We need a support for the lower half of the robot's front panel, which also holds the sensor that looks for steps. Datum: x from the middle, y rearward from the axle, z from the floor.

It stands on a flat frame face at y −62.6, where two M4 screws come through from behind at x ±20, z 313. The panel is a 3 mm curved plastic sheet with its inside near y −205, and its sides lie in a rebate in the wooden body; no fastening may show on it. The sensor measures 20 × 16 × 10 mm. Its face sits at (0, −197, 296) and looks forward and 25° down through the panel. It must be replaceable, and shaded from light behind the panel.

Overhead runs the battery shelf, underside at z 330, as far forward as y −179.5. Loads are a visitor's hand on the panel and the robot's own shaking. Indoors; 30 a year.

The panel may show no screws, so it is bonded to a pad and the bearer is screwed to the frame. The pad is 120 × 36 mm and follows the panel's inside at 0.15 mm, for glue. With that curve and an angled sensor seat in one piece, I print it in PA12.

Two 12 mm round legs, about 140 mm long, stand in line with the screws, so a push on the panel goes straight into the frame. A 3 mm web joins them. At z 313 their tops reach 319, which clears the shelf. Each leg's end has a hole for an M4 insert. It is 5.6 mm across, which is what common M4 heat-set inserts want; 5 mm would be 0.6 too tight. The leg keeps 3.2 mm of wall round it. Inserts differ a little between makers, so the one bought must be meant for a 5.6 mm hole.

The sensor slides from behind into a socket 7 mm deep with 0.5 mm of play, leaving 3 mm of its body to grip. The socket alone wouldn't hold it against the shaking, so it is stuck in with soft silicone, which peels off when the sensor is changed. Ahead of it, a hood with 4 mm walls runs up to the panel and keeps out light from inside. The pad is cut open where the sensor looks through.

The part in build123d (millimetres):

```python
"""Lower bearer: two legs with holes for inserts, a pad, and a hood for the floor sensor. It is screwed to the frame, and the front panel is bonded to it as it lies in its rebate."""

import functools
import math
from bisect import bisect
from itertools import accumulate
from build123d import *

def polar(radius, degrees):
    return radius * math.cos(math.radians(degrees)), radius * math.sin(math.radians(degrees))


def corners(x, y):
    return [(x, y), (-x, y), (-x, -y), (x, -y)]


HEAD_CENTRE = (0, 84, 667)  # centre of the dome's sphere, where pan and tilt cross
HEAD_LEAN = 30
SHELL = 3  # wall of the formed covers
BOND = 0.15  # glue line between pad and panel
SHEET = 3.04
INSERT = {3: 4, 4: 6}  # length of the heat-set inserts
INSERT_HOLE = 5.6  # diameter, for common M4 inserts
RING_R = 194
RING_SEAT = 100
HEAD = Location(HEAD_CENTRE, (HEAD_LEAN, 0, 0))


def ring_row(radius, height):
    front, back = ((HEAD * Pos(0, y, height)).position for y in (-radius, radius))
    return (front.Y, front.Z, back.Y, back.Z, radius, 0.5, 2, 2)


SKIN = (
    ring_row(RING_R, RING_SEAT),
    (-136, 648, 240, 865, 218, 0.48, 2, 2.3),
    (-146, 620, 288, 828, 262, 0.77, 2, 2.6),
    (-176, 560, 242, 722, 207, 0.56, 2, 2.3),
    (-203, 485, 185, 560, 176, 0.41, 2.1, 2.2),
    (-208, 395, 142, 430, 152, 0.36, 2.2, 2.2),
    (-208, 295, 116, 320, 138, 0.36, 2.3, 2.3),
    (-208, 195, 102, 240, 124, 0.37, 2.3, 2.3),
    (-170, 118, 76, 195, 108, 0.39, 2.2, 2.2),
    (-90, 71, 52, 172, 74, 0.46, 2, 2),
    (-30, 98, 35, 165, 35, 0.5, 2, 2),
)
POST = 19.05
POSTS = corners(60, 50)
POST_Y = POSTS[0][1] + POST / 2
LOW_SCREW_Z = 313
FLOOR_SENSOR, FLOOR_SENSOR_AT, FLOOR_SENSOR_DIP, HOOD_WALL, HOOD_SOCKET = (20, 16, 10), (0, -197, 296), 25, 3, 7  # behind the front panel
BEARER_X, BEARER_Z = 20, (LOW_SCREW_Z, 552)
NECK_FRONT = -67
UP = (Align.CENTER, Align.CENTER, Align.MIN)
FORWARD = Rot(90, 0, 0)
FLOOR_EYE = Pos(FLOOR_SENSOR_AT) * Rot(90 + FLOOR_SENSOR_DIP, 0, 0)


def spots(frame, points, z=0, turn=Location()):
    return [frame * Pos(x, y, z) * turn for x, y in points]


def blend(rows, count=34):
    """Sections along the cubic B-spline that the control sections span, closer together at the shoulder."""
    spans = len(rows) - 3
    knots = [0, 0, 0, *range(spans + 1), spans, spans, spans]
    sections = []
    for i in range(count):
        t = spans * (i / (count - 1)) ** 1.2
        k = min(int(t), spans - 1)
        points = list(rows[k:k + 4])
        for level in (1, 2, 3):
            for j in range(3, level - 1, -1):
                f = (t - knots[k + j]) / (knots[k + j + 4 - level] - knots[k + j])
                points[j] = [a + (b - a) * f for a, b in zip(points[j - 1], points[j])]
        sections.append(points[3])
    return sections


def on_section(row, degrees):
    """A point of one section, so many degrees round from the front toward +x."""
    front_y, front_z, back_y, back_z, half, widest, full_front, full_back = row
    ahead, aside = polar(1, degrees)
    power = full_front if ahead > 0 else full_back
    reach = (abs(ahead) ** power + abs(aside) ** power) ** (-1 / power)
    f = widest - reach * ahead * (widest if ahead > 0 else 1 - widest)
    return Vector(half * reach * aside, front_y + (back_y - front_y) * f, front_z + (back_z - front_z) * f)


def inward(sections, k, degrees):
    """The way into the body, square to its surface."""
    above, below = sections[max(k - 1, 0)], sections[min(k + 1, len(sections) - 1)]
    across = on_section(sections[k], degrees + 1) - on_section(sections[k], degrees - 1)
    return across.cross(on_section(below, degrees) - on_section(above, degrees)).normalized()


def sunk(sections, wall):
    """The same sections one wall further in."""
    inner = []
    for k, row in enumerate(sections):
        front, back = (on_section(row, degrees) + inward(sections, k, degrees) * wall for degrees in (0, 180))
        inner.append((front.Y, front.Z, back.Y, back.Z, row[4] - wall, *row[5:]))
    return inner


def section(row, start, stop, steps=24):
    fine = [on_section(row, start + (stop - start) * k / 360) for k in range(361)]
    run = [0, *accumulate((b - a).length for a, b in zip(fine, fine[1:]))]
    marks = [(bisect(run, s := run[-1] * k / steps) - 1, s) for k in range(1, steps)]
    points = [fine[0], *(fine[i] + (fine[i + 1] - fine[i]) * ((s - run[i]) / (run[i + 1] - run[i])) for i, s in marks), fine[-1]]
    ways = [(on_section(row, a + 0.1) - on_section(row, a - 0.1)).normalized() * (run[-1] / steps) for a in (start, stop)]
    curve = Edge.make_spline(points, ways, parameters=list(range(steps + 1)), scale=False)
    return Face(Wire([curve, Edge.make_line(points[-1], points[0])]))


@functools.cache
def hull(rows, start, stop, wall=0):
    """The solid inside the body's surface, between two angles round it."""
    sections = sunk(blend(rows), wall) if wall else blend(rows)
    with BuildPart() as solid:
        loft([section(row, start, stop) for row in sections])
    return solid.part


BEARER_Y = (-POST_Y - SHEET, NECK_FRONT)
level = 0

width, height, _ = FLOOR_SENSOR
seat = Pos(0, BEARER_Y[level], BEARER_Z[level]) * FORWARD
with BuildPart() as bearer:
    with BuildSketch(Plane(seat)):
        with GridLocations(2 * BEARER_X, 0, 2, 1):
            Circle(6)
        Rectangle(2 * BEARER_X, 3)
    extrude(amount=160)
    with BuildPart():
        with BuildSketch(Plane(seat).offset(70)):
            RectangleRounded(120, 36, 8)
        extrude(amount=90)
        add(Pos(0, 3.5, 0) * hull(SKIN, -130, 130, SHELL), mode=Mode.SUBTRACT)
    if not level:
        with Locations(FLOOR_EYE * Pos(0, 0, -HOOD_SOCKET)):
            Box(width + 2 * HOOD_WALL, height + 2 * HOOD_WALL, 30, align=UP)
            Box(width + 0.5, height + 0.5, HOOD_SOCKET, align=UP, mode=Mode.SUBTRACT)
            Box(width - 2, height - 2, 30, align=UP, mode=Mode.SUBTRACT)
    add(Pos(0, BOND, 0) * hull(SKIN, -130, 130, SHELL), mode=Mode.INTERSECT)
    with Locations(*spots(seat, ((BEARER_X, 0), (-BEARER_X, 0)))):
        Hole(INSERT_HOLE / 2, INSERT[4] + 2)

result = bearer.part
```
